The right end of a loaded roasting spit rests and turns on this part, at 2.5 rpm with up to 80 N. The cook must be able to set the spit at 300, 330, 360, 390 or 420 mm from the oven's front edge, and lift it out by hand. The spit offers a groove 10 mm in diameter and 5 mm long between 18 mm collars; the groove runs from 3.5 mm inside the oven wall's inner face to 1.5 mm outside it. That wall begins only 440 mm from the front, so the part also has to close the oven's side ahead of it. Another spit lies 202 mm above. Leave 35 mm of height free over each support for the spit's 25 mm handle, and keep the first 110 mm from the front clear. It is hot, greasy and wiped daily. Seven go in each oven, 1,050 a year.

Strength is no problem here: 80 N at 140 mm ahead of the wall puts under 2 MPa in a plate 160 mm deep. The depth is there to close the oven's side.

I use 1.9 mm 304 sheet, laser-cut with one fold, because it meets food and fat and its notches come ready from the cut. The plate lies on the wall's inner face from 440 to 495 mm deep, where it is welded. In the 5 mm groove it has about 1.5 mm of play on each side, so the collars keep the spit from creeping.

The five notches are 10.4 mm wide with round bottoms, 7 mm below the top edge. Weight keeps the journal down, and a small lift frees it. The lower edge slopes, leaving 52 mm over the support below at the front and 38 mm at the back. A 20 mm flange turned inward stiffens the front edge and hides it from hands.

CAD program (FreeCAD, mm):

```python
"""Spit support."""

import FreeCAD as App
import Part
from FreeCAD import Vector

PLATE = 1.9
RIGHT_WALL = 795
NOTCHES = (300, 330, 360, 390, 420)
SUPPORT_Y, SUPPORT_TOP, SUPPORT_DROP = (125, 495), 2, (148, 162)
JOURNAL_D = 10


def prism(points, direction):
    return Part.Face(Part.makePolygon(points + points[:1])).extrude(direction)


def upright_edges(shape, x, y):
    return [
        e for e in shape.Edges
        if all(abs(v.X - x) < 1e-4 and abs(v.Y - y) < 1e-4 for v in e.Vertexes)
    ]


def support_plate(top, bottoms):
    """A plate that stands forward from the right wall, with its front edge turned in."""
    front, back = SUPPORT_Y
    low = min(bottoms)
    inside = (RIGHT_WALL - PLATE, front + PLATE)
    outline = [
        (RIGHT_WALL - 20, front),
        (RIGHT_WALL, front),
        (RIGHT_WALL, back),
        (RIGHT_WALL - PLATE, back),
        inside,
        (RIGHT_WALL - 20, front + PLATE),
    ]
    plate = prism([Vector(x, y, low) for x, y in outline], Vector(0, 0, top - low))
    plate = plate.makeFillet(2 * PLATE, upright_edges(plate, RIGHT_WALL, front))
    plate = plate.makeFillet(PLATE, upright_edges(plate, *inside))

    below = [(front, bottoms[1]), (back, bottoms[1]), (front + 12, bottoms[0]), (front, bottoms[0])]
    slope = prism([Vector(RIGHT_WALL, y, z) for y, z in below], Vector(-20, 0, 0))
    return plate.cut(slope)


def notch(y):
    """A round-bottomed notch through the plate, open at the top."""
    r = (JOURNAL_D + 0.4) / 2
    z_top = 5.2
    z_arc = z_top - 10 / 2
    left = Vector(RIGHT_WALL, y - r, z_arc)
    right = Vector(RIGHT_WALL, y + r, z_arc)
    bottom = Part.Arc(left, Vector(RIGHT_WALL, y, z_arc - r), right).toShape()
    sides = Part.makePolygon([
        right,
        Vector(RIGHT_WALL, y + r, z_top),
        Vector(RIGHT_WALL, y - r, z_top),
        left,
    ])
    return Part.Face(Part.Wire([bottom] + sides.Edges)).extrude(Vector(-PLATE, 0, 0))


result = support_plate(SUPPORT_TOP, [-drop for drop in SUPPORT_DROP]).cut([notch(y) for y in NOTCHES])
Part.show(result)
```
